This shaft turns a valve through 90 degrees, driven by two racks; 10,000 are made a year. Heights count from the valve face. The racks (module 1.5, 20 degrees) span 26.6 to 65.4, with pitch lines 12 mm from the axis; at 46 each has a 3.4 mm rib, its tip 10.5 from the axis, which must hold the shaft in. Seats of 27.5 mm (1.5 to 14.5) and 18.5 mm (78.3 to 90.8) take 6 x 1.2 mm bearing bands and 2 mm O-rings. A stop cam, 67.25 to 75, goes on from above at one angle and takes 4.2 kN, 10.5 mm off the axis. A 1.2 mm circlip for an 18 mm shaft retains it above 93.5. The valve's 14 mm square stem enters from below, straight or at 45 degrees; the top, at 112, has a 4 mm slot and M6 thread. Torque reaches 51 N m, in damp air.

Sixteen teeth of module 1.5 put the pitch radius at 12 mm. The shaft is turned from 42CrMo4, hobbed, milled and broached, then nickel plated against damp.

The 27 mm lower end fits its seat and leaves room for an eight-cornered star socket, 14.05 mm across flats, which takes the stem both ways. Below the teeth the collar falls away on an 18 mm radius to a 20 mm neck, so that the hob can run out. The thinnest wall, 1.9 mm, is at the socket's inner end. As a 22.8 x 19 mm tube it sees 42 MPa at 51 N m.

A 5 mm groove round the middle takes the racks' ribs, which overlap the teeth by 3 mm. For the cam, the same teeth are turned down to 24.2 mm and serve as a spline. Two flats, 21 mm across, fix its angle. They lie at 45 degrees, clear of the line of the stop's push, so whole teeth carry it.

The model, in CadQuery:

```python
"""Pinion."""

from math import acos, cos, degrees, pi, radians, sin, tan
import cadquery as cq

BODY_H = 92
AXIS_Z = BODY_H / 2
LOWER_SEAT_D, UPPER_SEAT_D = 27.5, 18.5  # only the bands and O-rings touch them
TOP_RECESS_H = 1.2
SHAFT_THREAD = (6, 1, 5, 12, 15)  # VDI/VDE 3845
DRILL_POINT, THREAD_CHAMFER = 140, 0.2
MODULE, TEETH, PRESSURE_ANGLE, BACKLASH = 1.5, 16, 20, 0.1
PITCH_R = MODULE * TEETH / 2
TOOTH_PITCH = pi * MODULE
ROOT_R = PITCH_R - 1.25 * MODULE
SHAFT_Z0, SHAFT_Z1 = 2, 112
LOWER_D, UPPER_D, SHAFT_CHAMFER = 27, 17.95, 0.5
NECK_Z, NECK_D, TEETH_Z = 25.5, 20, 27.5
RUN_OUT_R = 18  # the collar falls away under the hob's path
KEY_GROOVE_W = 5
SPLINE_D, SPLINE_FLATS = 24.2, 21  # the teeth, turned down, carry the cam; two flats let it on in its right place only
SPLINE_FLATS_ANGLE = 45  # they lie under the cam's round quadrants, so that whole teeth take the push of both stops
SHAFT_GROOVE_W = 2.7
SHAFT_GROOVE_H = 1.6
LOWER_SEAL_Z = 5.7
UPPER_SEAL_Z = 88.5
LOWER_BAND_Z = 11.3
UPPER_BAND_Z = 82.6
BAND_W = 6
BAND_T = 1.2
BAND_PLAY = 0.25
CLIP_GROOVE_D, CLIP_GROOVE_W, CLIP_T = 17, 1.3, 1.2  # DIN 471 for an 18 shaft
TOP_D, TOP_FLATS, TOP_H, TOP_CONE_H, TOP_CHAMFER, FLAT_CHAMFER = 16.2, 12, 13, 1.7, 1, 0.5
SLOT_W, SLOT_H = 4, 4  # VDI/VDE 3845
SOCKET_AF, SOCKET_H, SOCKET_CORNER_D = 14.05, 16.5, 19  # ISO 5211 star for a 14 square
SOCKET_PILOT_D, SOCKET_PILOT_H, SOCKET_MOUTH_D = 15, 18, 19.5  # the mouth is countersunk and leads the stem in
STOP_Z = 70.5
CAM_T = 6.5
CAM_Z0 = STOP_Z - CAM_T / 2
CAM_BOSS_H = 1.25
INNER_RING_Z = CAM_Z0 + CAM_T + CAM_BOSS_H
RING_PILOT_H = 1.2
SHOULDER_Z = INNER_RING_Z - RING_PILOT_H - 0.3  # end of the spline
OUTER_RING_T = 1.5
SHIM_T = 1.2
SHIM_Z = BODY_H - TOP_RECESS_H + OUTER_RING_T
CLIP_Z = SHIM_Z + SHIM_T
SIDES = (-1, 1)


def slope(angle):
    return tan(radians(angle))


def polar(r, angle):
    return r * cos(radians(angle)), r * sin(radians(angle))


def turned(points):
    """An outline of (radius, z) points, revolved about Z."""
    return cq.Workplane("XZ").polyline(points).close().revolve(360, (0, 0, 0), (0, 1, 0))


def point_length(d):
    return d / 2 / slope(DRILL_POINT / 2)


def drilled_hole(d, depth):
    return turned([(0, 0), (d / 2, 0), (d / 2, -depth), (0, -depth - point_length(d))])


def tapped_hole(d, pitch, drill, thread_depth, drill_depth):
    return turned([(0, 0), (d / 2 + THREAD_CHAMFER, 0), (d / 2, -THREAD_CHAMFER), (d / 2, -thread_depth), (drill / 2, -thread_depth),
                   (drill / 2, -drill_depth), (0, -drill_depth - point_length(drill))])


def countersink(d, depth):
    """At 45 deg, d across at its mouth."""
    return turned([(0, 0), (d / 2, 0), (d / 2 - depth, -depth), (0, -depth)])


def gear_outline(tip_r, root_r, backlash):
    """The pinion's involute teeth, one of them on +x."""
    base_r = PITCH_R * cos(radians(PRESSURE_ANGLE))

    def half_angle(r):
        roll = acos(min(base_r / r, 1))
        return degrees((TOOTH_PITCH / 2 - backlash) / (2 * PITCH_R) + slope(PRESSURE_ANGLE) - radians(PRESSURE_ANGLE) - tan(roll) + roll)

    radii = [base_r + (tip_r - base_r) * (k / 5) ** 1.5 for k in range(6)]
    step = 360 / TEETH
    root = half_angle(root_r)
    gear = cq.Workplane("XY").moveTo(*polar(root_r, -root))
    for middle in (k * step for k in range(TEETH)):
        rising, falling = ([polar(r, middle + side * half_angle(r)) for r in radii] for side in SIDES)
        gear = (
            gear.lineTo(*rising[0])
            .spline(rising[1:], includeCurrent=True)
            .threePointArc(polar(tip_r, middle), falling[-1])
            .spline(falling[-2::-1], includeCurrent=True)
            .lineTo(*polar(root_r, middle + root))
            .threePointArc(polar(root_r, middle + step / 2), polar(root_r, middle + step - root))
        )
    return gear.close()


LOWER_GROOVES = [(LOWER_SEAT_D - 2 * SHAFT_GROOVE_H, LOWER_SEAL_Z - SHAFT_GROOVE_W / 2, SHAFT_GROOVE_W),
                 (LOWER_SEAT_D - BAND_PLAY - 2 * BAND_T, LOWER_BAND_Z - BAND_W / 2 - 0.1, BAND_W + 0.2)]
UPPER_GROOVES = [(UPPER_SEAT_D - BAND_PLAY - 2 * BAND_T, UPPER_BAND_Z - BAND_W / 2 - 0.1, BAND_W + 0.2),
                 (UPPER_SEAT_D - 2 * SHAFT_GROOVE_H, UPPER_SEAL_Z - SHAFT_GROOVE_W / 2, SHAFT_GROOVE_W),
                 (CLIP_GROOVE_D, CLIP_Z + CLIP_T / 2 - CLIP_GROOVE_W / 2, CLIP_GROOVE_W)]
KEY_GROOVE = (NECK_D, AXIS_Z - KEY_GROOVE_W / 2, KEY_GROOVE_W)
FLATS_Z = SHAFT_Z1 - TOP_H


def socket_corners():
    """Two squares at 45 deg, their corners cut back."""
    half, reach = SOCKET_AF / 2, SOCKET_CORNER_D / 2
    cut = 45 - degrees(acos(half / reach))
    return [point for k in range(8) for point in (polar(reach, 45 * k - cut), polar(reach, 45 * k + cut), polar(half / cos(pi / 8), 45 * k + 22.5))]


low, up, top, c = LOWER_D / 2, UPPER_D / 2, TOP_D / 2, SHAFT_CHAMFER
pinion = turned([
    (0, SHAFT_Z0), (low - c, SHAFT_Z0), (low, SHAFT_Z0 + c), (low, CAM_Z0),
    (SPLINE_D / 2, CAM_Z0), (SPLINE_D / 2, SHOULDER_Z - c), (SPLINE_D / 2 - c, SHOULDER_Z), (up, SHOULDER_Z),
    (up, FLATS_Z - TOP_CONE_H), (top, FLATS_Z), (top, SHAFT_Z1 - TOP_CHAMFER), (top - TOP_CHAMFER, SHAFT_Z1), (0, SHAFT_Z1)])
for d, z, w in (*LOWER_GROOVES, KEY_GROOVE, *UPPER_GROOVES):
    pinion = pinion.cut(turned([(d / 2, z), (LOWER_D, z), (LOWER_D, z + w), (d / 2, z + w)]))

# Teeth, and the hob's run-out below them
run_out_x = NECK_D / 2 + RUN_OUT_R
dx, dz = polar(RUN_OUT_R, 225)
run_out = (
    cq.Workplane("XZ")
    .moveTo(NECK_D / 2, TEETH_Z)
    .lineTo(NECK_D / 2, NECK_Z)
    .threePointArc((run_out_x + dx, NECK_Z + dz), (run_out_x, NECK_Z - RUN_OUT_R))
    .lineTo(run_out_x, TEETH_Z)
    .close()
    .revolve(360, (0, 0, 0), (0, 1, 0))
)
pinion = pinion.cut(run_out)
gear = gear_outline(PITCH_R + MODULE, ROOT_R, BACKLASH).extrude(SHOULDER_Z - TEETH_Z)
tooth_gaps = cq.Workplane("XY").circle(LOWER_D).extrude(SHOULDER_Z - TEETH_Z).cut(gear)
pinion = pinion.cut(tooth_gaps.translate((0, 0, TEETH_Z)))

# Flats that clock the cam
spline_flats = (
    cq.Workplane("XY", origin=(0, 0, CAM_Z0))
    .rarray(1, SPLINE_FLATS + CAM_T, 1, 2)
    .rect(LOWER_D, CAM_T)
    .extrude(CAM_T)
    .rotate((0, 0, 0), (0, 0, 1), SPLINE_FLATS_ANGLE)
)
pinion = pinion.cut(spline_flats)

# Flats, slot and thread for a switch box
flat = TOP_FLATS / 2
for side in SIDES:
    outline = [(side * y, z) for y, z in ((flat, FLATS_Z), (TOP_D, FLATS_Z), (TOP_D, SHAFT_Z1), (flat - FLAT_CHAMFER, SHAFT_Z1), (flat, SHAFT_Z1 - FLAT_CHAMFER))]
    pinion = pinion.cut(cq.Workplane("YZ").polyline(outline).close().extrude(TOP_D, both=True))
slot = cq.Workplane("XY", origin=(0, 0, SHAFT_Z1 - SLOT_H)).rect(LOWER_D, SLOT_W).extrude(SLOT_H)
pinion = pinion.cut(slot).cut(tapped_hole(*SHAFT_THREAD).translate((0, 0, SHAFT_Z1)))

# Star socket for the valve's stem
for hole in (drilled_hole(SOCKET_PILOT_D, SOCKET_PILOT_H), countersink(SOCKET_MOUTH_D, SOCKET_MOUTH_D / 4)):
    pinion = pinion.cut(hole.rotate((0, 0, 0), (1, 0, 0), 180).translate((0, 0, SHAFT_Z0)))
star = cq.Workplane("XY", origin=(0, 0, SHAFT_Z0)).polyline(socket_corners()).close().extrude(SOCKET_H)
pinion = pinion.cut(star)

result = pinion
```
